While a vacuum pump empties a chamber from atmosphere, its first stage moves more gas than the second can take. A spring-loaded poppet lets the surplus down into the silencer. This part guides the poppet, backs its spring and stops its travel.

Depths are in mm below the flat plate that holds the valve's seat.

- Seat: 13 bore. The gas way past it should not be much narrower.
- PTFE poppet, shut: disc 22 across down to 4, hub 8.7 across down to 14, stem 6.75 across down to 30. It must open 5.
- Spring: 10.5 outside, 15 long when shut, behind the disc.
- Holder: a block under the plate with a 29 bore, and a recess 32 across and 1.5 deep at its top. The silencer's far wall lies at 42.5.
- Load: 0.3 bar on the disc, or 11 N. Gas with water vapour, up to 110 °C.
- 1,000 a year.

The cage is a cup turned from 304, which stands the hot vapour. Its guide and gas holes are cut on the mill.

Its floor lies at 19 mm. That gives the spring its 15 mm behind the disc, and stops the hub after 19 − 14 = 5 mm, so no separate stop is needed. The floor is 10 mm thick, which makes a long guide: a 7 mm hole round the 6.75 mm stem, so the poppet cannot tilt far.

Six 6 mm holes on a 17.5 mm circle pass 170 mm², against the seat's 133. They begin 5.75 mm from the axis, just outside the spring, which rests on the land within them. The 25.5 mm bore leaves 131 mm² round the disc, almost the seat's area.

Outside, 28 mm clears the holder's bore by 0.5 mm all round. The rim is 32.05 mm across and 1.5 mm thick: it presses into the recess, lies flush, and the plate above shuts it in.

The part in CadQuery (millimetres):

```python
"""Relief cage, drawn upside down: z is the depth below the plate."""

import cadquery as cq

LEAD_IN = 0.5
SEAT_COLLAR = 6
SEAT_L = 26
WEB_AT = 38
WEB_T = 10
POPPET_T = 3
POPPET_GUIDE = 7
WEB_HOLES = 6
POPPET_SPRING_L = WEB_AT - (SEAT_L - SEAT_COLLAR) - POPPET_T
RELIEF_T = 4
CAGE_D, CAGE_BORE, CAGE_RIM, CAGE_RIM_T, CAGE_GRIP, CAGE_VENT, CAGE_CIRCLE = 28, 25.5, 32, 1.5, 0.05, 6, 17.5
CAGE_ROOM = RELIEF_T + POPPET_SPRING_L


def guide_web(body, z, hole, circle):
    """The poppet's guide, with the gas holes round it, down into the valve's room from the web's top at z."""
    top = cq.Workplane("XY", origin=(0, 0, z))
    guide = top.circle(POPPET_GUIDE / 2).extrude(-WEB_T)
    vents = top.polarArray(circle / 2, 0, 360, WEB_HOLES).circle(hole / 2).extrude(-WEB_T)
    return body.cut(guide).cut(vents)


rim, end = CAGE_RIM + CAGE_GRIP, CAGE_ROOM + WEB_T
part = (
    cq.Workplane("XY")
    .circle(CAGE_D / 2)
    .extrude(end)
    .faces(">Z")
    .edges()
    .chamfer(LEAD_IN)
    .union(cq.Workplane("XY").circle(rim / 2).extrude(CAGE_RIM_T))
    .cut(cq.Workplane("XY").circle(CAGE_BORE / 2).extrude(CAGE_ROOM))
)

result = guide_web(part, end, CAGE_VENT, CAGE_CIRCLE)
```
